Under the finger of a haptic device, an air-filled pad rests on this part, which a rack lifts at one corner and a post guides at the other. All positions count from the pad's centre: the pad's core has M2 threads at (0, ±7) and an air stub 7 mm across that points down through the middle; its silicone skin has a base of 23.2 x 29 mm that must be pressed evenly all round; the rack's foot, 5 x 6.5 mm, has an M3 thread at (-11.4, 18.1) and the post's, 5 x 5 mm, one at (14.3, -11.5). The finger presses with 7.5 N, in a lasting stall 32 N; the part should be light, and the need is five a year.

A flat plate does all of this, so I cut it with its holes from 3 mm acrylic by laser, with no second step.

The outline follows the skin's base, so the lip is squeezed all round, and grows an ear at two opposite corners for rack and post. The ears run into the plate with long slanted flanks, because the rack's ear is the weakest place. If it took the whole moment, 32 N at 17 mm from the rack's inner corner would be 550 N·mm on a section 10.7 mm wide and 3 mm thick, or 34 MPa. Acrylic bears about 70 MPa, and in use it is only 8 MPa.

The M3 holes are 3.4 mm wide on purpose. The plate is screwed on while rack and post stand in their guides, so the guides set their distance and nothing binds. The stub passes a 7.4 mm hole, and two 2.4 mm holes take the core's screws.

CAD program (build123d, mm):

```python
"""Carrier."""

from build123d import *

PLAY = 0.2  # a side, between the stub and its hole
M2_CLEAR = 2.4
M3_CLEAR = 3.4
MICRO_SHOULDER = 11.7
LIFT_FACE = 5
RACK_X, RACK_Y = -MICRO_SHOULDER - LIFT_FACE / 2, 9  # the screw in its foot
POST_X = 11.5
POST_Y = -20.6
PILLOW_X, PILLOW_Y, PILLOW_H = -2.8, -9.1, 13.5
CORE_L = 19.2
CORE_W = 25
LIP_SQUEEZE = 0.4
SKIN_WALLS = ((-LIP_SQUEEZE, 2), (5, 2), (9.5, 1.7), (PILLOW_H, 1.1))
STUB_D = 7
CORE_SCREWS = 14
CARRIER_T, CARRIER_EAR_R = 3, 3.5
CARRIER_SCREWS = [(RACK_X - PILLOW_X, RACK_Y - PILLOW_Y), (POST_X - PILLOW_X, POST_Y - PILLOW_Y)]

wall = SKIN_WALLS[0][1]
length, width = CORE_L + 2 * wall, CORE_W + 2 * wall
(rack_x, rack_y), (post_x, post_y) = CARRIER_SCREWS
with BuildPart() as carrier:
    with BuildSketch() as outline:
        with BuildLine():
            corners = [(-length / 2, -width / 2), (post_x + CARRIER_EAR_R, -width / 2), (post_x + CARRIER_EAR_R, post_y + CARRIER_EAR_R), (length / 2, post_y + 3 * CARRIER_EAR_R),
                       (length / 2, width / 2), (rack_x + 3 * CARRIER_EAR_R, width / 2), (rack_x + CARRIER_EAR_R / 2, rack_y + CARRIER_EAR_R), (rack_x - CARRIER_EAR_R, rack_y + CARRIER_EAR_R),
                       (rack_x - CARRIER_EAR_R, rack_y - CARRIER_EAR_R), (-length / 2, rack_y - 3 * CARRIER_EAR_R)]
            Polyline(*corners, close=True)
        make_face()
        fillet(outline.vertices(), 3)
        Circle(STUB_D / 2 + PLAY, mode=Mode.SUBTRACT)
        with Locations(*CARRIER_SCREWS):
            Circle(M3_CLEAR / 2, mode=Mode.SUBTRACT)  # screwed on while rack and post stand in their guides, which locate and clock them
        with GridLocations(0, CORE_SCREWS, 1, 2):
            Circle(M2_CLEAR / 2, mode=Mode.SUBTRACT)
    extrude(amount=CARRIER_T)

result = carrier.part
```
